Where the tipping axle of a bait tray enters a boat's dry interior, a bearing must carry it and keep spray out. Measure outward from the boat's centre plane. The axle is 7.95 mm stainless. The face of its drive lever is at 18, and the shoulder of its outer head at 35.5. The plastic wall between wet and dry is 2.5 thick, with its wet face at 32.1; inside it a nylon block from 18.5 to 29.5 gives support. The bearing is glued into both: the wall's hole is 14.1 across, and the block's is 14.2 as far in as 24.3, and 12.2 from there. The drive link pulls at 7.3, normally with 100 N and with 390 N if the servo stalls. The axle turns 85° and back. Two trays a boat and 30 boats a year make 60.

Brass runs well on stainless at this slow swing and does not rust in the spray. The bush is turned from bar, and its bore reamed to 8 mm for 0.05 clearance.

It is 17 long, nearly all the room between lever and axle head, because the link pulls outside the bearing and length resists the tilt. At stall 390 N on 8 x 15.1 mm is 3.2 MPa on average; the inboard edge sees several times that, which brass takes for a few slow strokes.

The outside is 14 mm, with a 12 mm neck over the first 6. The step stops against the nylon block, so the bush cannot be pushed inward. The glue holds it against turning and outward pull, and keeps spray from passing round it.

The outer end has a recess 10.5 across and 1.9 deep for an 8 x 1.5 O-ring. The 1.5 section is squeezed to 1.28, and the axle's shoulder, 0.2 mm away, keeps it in.

CAD program (CadQuery, mm):

```python
"""Axle bush. z = 0 is its inboard end, 18.3 from the boat's centre plane, and z points outward."""

import cadquery as cq

edge_break = 0.3
bush_l = 17
bush_d = 14
bush_neck_d = 12
bush_neck_l = 6
bush_bore = 8
bush_gland = (10.5, 1.9)


def turned(*outline):
    """A round piece from its half section: (diameter, z) points."""
    return (
        cq.Workplane("XZ")
        .polyline([(d / 2, z) for d, z in outline])
        .close()
        .revolve(360, (0, 0, 0), (0, 1, 0))
    )


def bush_outline():
    c, (gland_d, gland_l) = edge_break, bush_gland
    return [(bush_neck_d - 2 * c, 0), (bush_neck_d, c), (bush_neck_d, bush_neck_l), (bush_d, bush_neck_l), (bush_d, bush_l - c), (bush_d - 2 * c, bush_l), (gland_d, bush_l),
            (gland_d, bush_l - gland_l), (bush_bore, bush_l - gland_l), (bush_bore, 0)]


result = turned(*bush_outline())
```
